This is the anticlockwise propeller, seen from above, of a toy quadcopter; each craft carries two, so 200,000 a year. It should lift 19 g at about 3,200 rpm for no more than 2.8 mN m, and 37 g at 4,500 rpm for 5.5 mN m. It will strike walls and furniture, and owners replace it at home.

Take the top of the driving stub as z 0. The stub is 4.4 mm in diameter from 8 mm down, narrowing to 4.26 mm at the top, with a flat 1.6 mm from the axis over its upper 4 mm. A 1.7 × 5 mm pan-head screw, head 3.2 mm across, goes into its end.

The next rotor, of equal size, turns 127.3 mm away. Below, a motor housing 10 mm across stands 15.1 mm from the axis, its top at z −7.2; the body round the stub ends at z −11.

Slow lift wants a large disc, so I go to 120 mm across two blades, which leaves 7.3 mm to the next rotor's circle. Polypropylene bends in a strike and springs back. The blades don't overlap in plan, so the mould opens straight along the axis.

Each blade is a cambered sheet, about 23 mm wide near 25 mm radius. It slopes at 16° where it crosses the radial line through the axis; its chord, from edge to edge, stands at about 23° at 25 mm radius and 19° at 50 mm. It is 0.7 mm thick, rising toward 1.2 mm at the hub, where bending is greatest. Its lowest edge passes over 6 mm above the motor housing. Whether it lifts 19 g for 2.8 mN m has to be tested.

A sleeve 6.6 mm across slips 9 mm down the stub and stays 2 mm clear of the body. The stub's flat takes the torque, about 5.5 / 1.4 = 4 N at its edge, so the screw only holds the propeller down. Its head sits in a 3.8 mm well, on a 1.2 mm floor, and leaves 3.8 mm of screw in the stub.

The part in FreeCAD (millimetres):

```python
"""Propeller B. The top of the driving stub, z 0 in the brief, lies at z 25 here."""

import math
import FreeCAD as App
import Part
from FreeCAD import Vector

PLAY = 0.2
COLLAR_D, COLLAR_TOP, COLLAR_FLAT, FLAT_L = 4.4, 25, 1.6, 4
PROP_SCREW, PROP_FLOOR = (1.7, 5), 1.2
HUB_TOP, SLEEVE_D, SLEEVE_LOW, HUB_WELL = 34, 6.6, 16, 3.8
BLADE_PLAN = [(5, -6, 6), (24.5, -17.2, 7), (59, -8.4, 4), (60.4, 1.5, 6), (55, 5.9, 8)]  # r, across, corner radius
BLADE_ANGLE, BLADE_CAMBER, BLADE_SAG = 16, 0.012, 0.9
BLADE_T, ROOT_T = 0.7, 1.2  # the blade keeps its thickness to the edges
BLADE_REACH, BLADE_STEP = 63, 3.5


def steps(a, b, count):
    return [a + (b - a) * k / (count - 1) for k in range(count)]


def lean(height, angle):
    return abs(height) * math.tan(math.radians(angle))


def post(d, tip, root, draft):
    """A round boss or hole along z: d across at its tip, wider by the draft toward its root."""
    base = Vector(0, 0, min(tip, root))
    if not draft:
        return Part.makeCylinder(d / 2, abs(root - tip), base)
    ends = (d / 2, d / 2 + lean(root - tip, draft))[::1 if root > tip else -1]
    return Part.makeCone(*ends, abs(root - tip), base)


def rib(w, l, tip, root, draft):
    """A square rib or pocket along z: w by l at its tip, wider by the draft toward its root."""
    more = 2 * lean(root - tip, draft)
    ends = []
    for z, e in ((tip, 0), (root, more)):
        x, y = (w + e) / 2, (l + e) / 2
        ends.append(Part.makePolygon([Vector(-x, -y, z), Vector(x, -y, z), Vector(x, y, z), Vector(-x, y, z), Vector(-x, -y, z)]))
    return Part.makeLoft(ends, True, True)


def bezier(poles):
    curve = Part.BezierCurve()
    curve.setPoles(poles)
    return curve.toShape()


def blade_sheet(upper, lower, reach=BLADE_REACH, wide=20):
    """The twisted, cambered sheet of both blades, between two depths; each is a function of the blade's thickness."""
    sections = []
    for r in steps(-reach, reach, round(2 * reach / BLADE_STEP) + 1):
        slope = lean(1, BLADE_ANGLE) * math.tanh(r / 4.5)
        crest = HUB_TOP - BLADE_SAG * math.sin(math.pi * r / BLADE_REACH) ** 2
        thick = BLADE_T + (ROOT_T - BLADE_T) * math.exp(-(r / 12) ** 2)
        first, last = [(y, crest + slope * y - BLADE_CAMBER * y ** 2, math.hypot(1, slope - 2 * BLADE_CAMBER * y)) for y in (-wide, wide)]
        poles = [first, (0, crest + BLADE_CAMBER * wide ** 2, 1), last]
        top, bottom = ([Vector(r, y, z - slant * depth(thick)) for y, z, slant in poles] for depth in (upper, lower))
        sections.append(Part.Wire([bezier(top), Part.makeLine(top[-1], bottom[-1]), bezier(bottom[::-1]), Part.makeLine(bottom[0], top[0])]))
    return Part.makeLoft(sections, True, False, False, 8)


def rounded_polygon(corners, z):
    """A closed face at height z from corners of (x, y, corner radius)."""
    points = [Vector(x, y, z) for x, y, radius in corners]
    arcs = []
    for k, (x, y, radius) in enumerate(corners):
        p = points[k]
        back = (points[k - 1] - p).normalize()
        ahead = (points[(k + 1) % len(points)] - p).normalize()
        half = back.getAngle(ahead) / 2
        reach = radius / math.tan(half)
        middle = p + (back + ahead).normalize() * (radius / math.sin(half) - radius)
        arcs.append((p + back * reach, middle, p + ahead * reach))
    edges = []
    for k, arc in enumerate(arcs):
        edges.append(Part.makeLine(arcs[k - 1][2], arc[0]))
        edges.append(Part.Arc(*arc).toShape())
    return Part.Face(Part.Wire(edges))


def make_propeller_b():
    """Turns anticlockwise, seen from above."""
    corners = [(s * r, s * y, radius) for s in (1, -1) for r, y, radius in BLADE_PLAN]
    plan = rounded_polygon(corners, SLEEVE_LOW)
    blades = plan.extrude(Vector(0, 0, HUB_TOP)).common(blade_sheet(lambda t: 0, lambda t: t))

    sleeve = post(SLEEVE_D, SLEEVE_LOW, HUB_TOP + 2, 0.5)
    sleeve = sleeve.cut(blade_sheet(lambda t: -6, lambda t: t / 2))
    propeller = blades.fuse(sleeve).removeSplitter()

    # bore for the driving stub (COLLAR), with its flat
    bore = post(COLLAR_D, COLLAR_TOP, SLEEVE_LOW, 0.5)
    flat = rib(2, 2 * COLLAR_D, COLLAR_TOP - FLAT_L + 0.3, COLLAR_TOP + 1, 0.5)
    flat.translate(Vector(COLLAR_FLAT + 1 + PLAY / 2, 0, 0))
    propeller = propeller.cut(bore.cut(flat))
    propeller = propeller.cut(post(COLLAR_D + 0.14, SLEEVE_LOW + 0.3, SLEEVE_LOW, 30))

    propeller = propeller.cut(post(PROP_SCREW[0] + 0.2, COLLAR_TOP, COLLAR_TOP + PROP_FLOOR, 0))
    propeller = propeller.cut(post(HUB_WELL, COLLAR_TOP + PROP_FLOOR, HUB_TOP + 2, 0.5))
    return propeller


result = make_propeller_b()
Part.show(result)
```
